A drone needs a housing on the front of its hub for a forward-looking range sensor, 56 mm wide, 16 mm deep, 11 mm high and 12 g, which goes in from the front and must look level ahead over the hub's height in rain. Measured from the hub's underside at the middle of its front edge, the hub is 46 mm high with 2 mm plates at top and bottom; between them a wall stands 5 mm behind the edge, with 3.4 mm screw holes 40 mm to either side and a 6 mm hole for the sensor's lead in the middle, at heights of 23 and 33 mm. The edge is 118 mm long between two arm mounts, whose sides run forward and outward from its ends at 60 degrees to its line. Forty a year are needed.

A light closed shell with a pocket inside is simple to sinter and awkward to make any other way at 40 a year, so this is PA12 with 1.6 mm walls. In plan the inner outline is offset squarely from the outer one: merely shifted, 1.9 mm sideways and 1.6 mm back, it would leave the two flanks that widen forward from the back only 0.8 mm thick, too thin for a skin that gets knocked. The slopes beside the roof are a little thicker, 2 to 2.2 mm.

The shell is 65 mm high. Its back is open toward the hub's wall, where the lead comes through, and a wall of its own closes it above the hub. That wall fills the shell's outline up to the roof and out to both sides, 97 mm wide at the hub's top. A plain rectangle, 78 mm wide and 1.2 mm short of the roof, would leave a slit there and a three-cornered hole at either side, 9.5 mm wide and 13.5 mm high, where rain gets in. Two 8 mm posts run from the front through the shell and 5.5 mm past its back, between the hub's plates, until they meet the wall. Tapping screws from inside the hub hold them, so no screw shows outside.

The sensor's pocket is centred 54 mm up, above the hub, with 0.2 mm of play and a passage behind it for the lead. The sensor's face lies 5.5 mm behind the edge of a brow along the top, which keeps drips off it. The front has a sunken panel, 1.5 mm deep.

CAD program (CadQuery, mm):

```python
"""Nose. Its origin lies level with the hub's underside, 0.5 mm in front of the middle of the hub's front edge; the sensor looks toward -y."""

import cadquery as cq

PILOT = {2.2: 1.7, 2.9: 2.3}
HUB_Z, PLATE_T, HUB_GAP = 535, 2, 42
HUB_FLOOR = HUB_Z + PLATE_T
HUB_TOP = HUB_FLOOR + HUB_GAP + PLATE_T
HUB_APOTHEM = 148
WALL_R = 142
WALL_T = 2
SHELL = 1.6
NOSE_PLAN = [(52, 0), (66, -23), (54, -33)]
NOSE_PLAN_IN = [(1.78, 1), (1.3, 0.22), (0.36, 1)]  # how far each corner moves inward and back per mm of wall, so that the flanks are as thick as the front
NOSE_FACE = [(68, 0), (68, 22), (40, 62), (30, 65)]
NOSE_PANEL, NOSE_RELIEF, BROW_T, BROW_OUT, BROW_LOW = [(50, 0), (41, 33)], 1.5, 2.5, 3.5, 56
NOSE_BACK, NOSE_SCREW_X = HUB_APOTHEM + 0.5, 40
SENSOR = (56, 16, 11)
SENSOR_Z = 54
GLUE = 0.2  # play of a bonded seat
SIDES = (1, -1)


def both_sides(half):
    """The right half of an outline with its mirror image."""
    return [*half, *((-x, y) for x, y in reversed(half))]


def nose_form(inset):
    plan = both_sides([(x - u * inset, y + v * inset) for (x, y), (u, v) in zip(NOSE_PLAN, NOSE_PLAN_IN)])
    face = both_sides([(x - inset, z - inset if z else inset) for x, z in NOSE_FACE])
    return (
        cq.Workplane("XY").polyline(plan).close().extrude(NOSE_FACE[-1][1])
        .intersect(cq.Workplane("XZ", origin=(0, 10, 0)).polyline(face).close().extrude(50))
    )


def make_nose():
    front, mid, gap = NOSE_PLAN[-1][1], PLATE_T + HUB_GAP / 2, NOSE_BACK - WALL_R - WALL_T / 2
    nose = nose_form(0).cut(nose_form(SHELL))

    # back wall above the hub, which fills the shell's outline and keeps the rain out
    back_wall = (
        cq.Workplane("XY")
        .box(2 * NOSE_FACE[0][0], SHELL, NOSE_FACE[-1][1], centered=(True, True, False))
        .translate((0, -SHELL / 2, HUB_TOP - HUB_Z - 1))
        .intersect(nose_form(SHELL / 2))
    )
    nose = nose.union(back_wall)

    # the face stands out round a sunken panel
    front_plane = cq.Plane(origin=(0, front, 0), xDir=(1, 0, 0), normal=(0, -1, 0))
    relief = (
        cq.Workplane(front_plane).polyline(both_sides(NOSE_FACE)).close().extrude(NOSE_RELIEF)
        .intersect(cq.Workplane(front_plane).rect(2 * NOSE_PLAN[-1][0], 4 * HUB_GAP).extrude(NOSE_RELIEF))
        .cut(cq.Workplane(front_plane).polyline(both_sides(NOSE_PANEL)).close().extrude(NOSE_RELIEF))
    )
    nose = nose.union(relief)

    # the brow over the sensor
    under_brow = both_sides([(x - BROW_T, z - BROW_T) for x, z in NOSE_FACE])
    brow = (
        cq.Workplane(front_plane).polyline(both_sides(NOSE_FACE)).close().extrude(BROW_OUT)
        .cut(cq.Workplane(front_plane).polyline(under_brow).close().extrude(BROW_OUT))
        .cut(cq.Workplane(front_plane).rect(4 * HUB_GAP, 2 * BROW_LOW).extrude(BROW_OUT))
    )
    nose = nose.union(brow)

    # the range sensor's pocket
    pocket = (
        cq.Workplane("XY", origin=(0, front + 1, SENSOR_Z))
        .box(SENSOR[0] + 4.4, SENSOR[1] + 3, SENSOR[2] + 4.4, centered=(True, False, True))
    )
    seat = (
        cq.Workplane("XY", origin=(0, front - NOSE_RELIEF, SENSOR_Z))
        .box(SENSOR[0] + GLUE, SENSOR[1] + NOSE_RELIEF + 2, SENSOR[2] + GLUE, centered=(True, False, True))
        .box(12, SENSOR[1] + NOSE_RELIEF + 5, 7, centered=(True, False, True))
    )
    nose = nose.union(pocket).cut(seat)

    screws = cq.Workplane("XZ", origin=(0, gap, mid)).pushPoints([(side * NOSE_SCREW_X, 0) for side in SIDES])
    posts = screws.circle(4).extrude(gap - front - 1)
    pilots = screws.circle(PILOT[2.9] / 2).extrude(10)
    return nose.union(posts).cut(pilots)


result = make_nose()
```
